Each indicator has two intermediate arbors, identical, so 4,000 a year. The rear jewel's inner face is zero.

- Jewels: 1 mm bore, 1 mm thick. The front one's inner face is at 5.5 mm. Play on the pivots about 0.015 mm, end play about 0.1 mm.
- Each arbor carries a 36-tooth brass wheel, 2 mm bore and 1 mm thick, between 3 and 4 mm. It must not slip.
- Its own teeth mesh with a wheel lying between 1.5 and 2.5 mm: 44 teeth at 8.4 mm centres for one arbor, 40 teeth at 7.8 mm for the other. Both wheels are module 0.3, 20°, with a profile shift of -0.35.

The torque is tiny, but friction shows on the dial. There is no oil, and the case is closed.

Both centre distances give the same count: 2 × 8.4 / 0.3 - 44 = 12 teeth, and 2 × 7.8 / 0.3 - 40 = 12. So few teeth would be undercut at 20° without a shift of about 0.30. A shift of +0.35 avoids that and balances the wheels' -0.35, which keeps the centres standard.

The teeth run from 1 to 3 mm, 0.5 mm past the mating wheel at each side. Their front end is the shoulder for the 36-tooth wheel, pressed on a 2.02 mm seat. Beyond it the arbor drops to 1.6 mm, so that the wheel slides on freely. Behind the teeth it is 2.6 mm, below the 3.06 mm root, so the hob runs out.

The pivots are 0.985 mm, and their shoulders stand 0.05 mm off each jewel. The arbor is 420 stainless, turned and hobbed in one piece, which keeps teeth and pivots on one axis.

The model, in CadQuery:

```python
"""Middle pinion, front end up. Heights are from the case's rear face: the rear jewel's inner face, the brief's zero, is at z = 9.5."""

from math import acos, cos, degrees, pi, radians, sin, tan
import cadquery as cq

END_PLAY = 0.05
JEWEL_PLAY = 0.015
TIGHT = 0.02
CASE_H = 14
MODULE = 0.3
PINION = 12
SHIFT = 0.35
BACKLASH = 0.03
PLATE_T = 2
BRIDGE_Z = 8.5
WHEEL_T = 1
HIGH_WHEEL_Z = 12.5
PINION_W = 2
JEWEL_T = 1
JEWEL_BORE = 1
ARBOR_D = 2.6
WHEEL_BORE = 2
STAFF_D = 1.6


def turned(point, angle):
    a = radians(angle)
    return point[0] * cos(a) - point[1] * sin(a), point[0] * sin(a) + point[1] * cos(a)


def polar(radius, angle):
    return turned((radius, 0), angle)


MIDDLE_TEETH_Z = HIGH_WHEEL_Z - PINION_W
PLATE_TOP = CASE_H + PLATE_T
FRONT_JEWEL_Z = PLATE_TOP - JEWEL_T
PIVOT_D = JEWEL_BORE - JEWEL_PLAY


def stepped(z, *steps):
    """Half section of a turned piece: from z upward, each step is (diameter, height at which it ends)."""
    points = [(0, z)]
    for d, end in steps:
        points += [(d / 2, points[-1][1]), (d / 2, end)]
    return cq.Workplane("XZ").polyline([*points, (0, end)]).close()


def gear(teeth, shift, z):
    """Involute teeth of 20 degrees, the first on +x; each flank is an arc through three of its points."""
    pitch, pressure = MODULE * teeth / 2, radians(20)
    base, root, tip = pitch * cos(pressure), pitch + MODULE * (shift - 1.25), pitch + MODULE * (shift + 1)
    middle = (base + tip) / 2

    def flank(r, side):
        roll = acos(base / max(r, base))
        half = (pi / 2 + 2 * shift * tan(pressure) - BACKLASH / MODULE) / teeth
        return polar(r, side * degrees(half + tan(pressure) - pressure - tan(roll) + roll))

    outline = cq.Workplane("XY", origin=(0, 0, z)).moveTo(*flank(root, -1))
    for a in (i * 360 / teeth for i in range(teeth)):
        outline = (
            outline
            .lineTo(*turned(flank(base, -1), a))
            .threePointArc(turned(flank(middle, -1), a), turned(flank(tip, -1), a))
            .threePointArc(polar(tip, a), turned(flank(tip, 1), a))
            .threePointArc(turned(flank(middle, 1), a), turned(flank(base, 1), a))
            .lineTo(*turned(flank(root, 1), a))
            .threePointArc(polar(root, a + 180 / teeth), turned(flank(root, -1), a + 360 / teeth))
        )
    return outline.close()


rear_z = BRIDGE_Z
wheel_z = HIGH_WHEEL_Z
end = PLATE_TOP - 0.2
teeth_z = MIDDLE_TEETH_Z

arbor = stepped(rear_z, (PIVOT_D, rear_z + JEWEL_T + END_PLAY), (ARBOR_D, wheel_z), (WHEEL_BORE + TIGHT, wheel_z + WHEEL_T),
                (STAFF_D, FRONT_JEWEL_Z - END_PLAY), (PIVOT_D, end)).revolve(360, (0, 0, 0), (0, 1, 0))

result = arbor.union(gear(PINION, SHIFT, teeth_z).extrude(PINION_W))
```
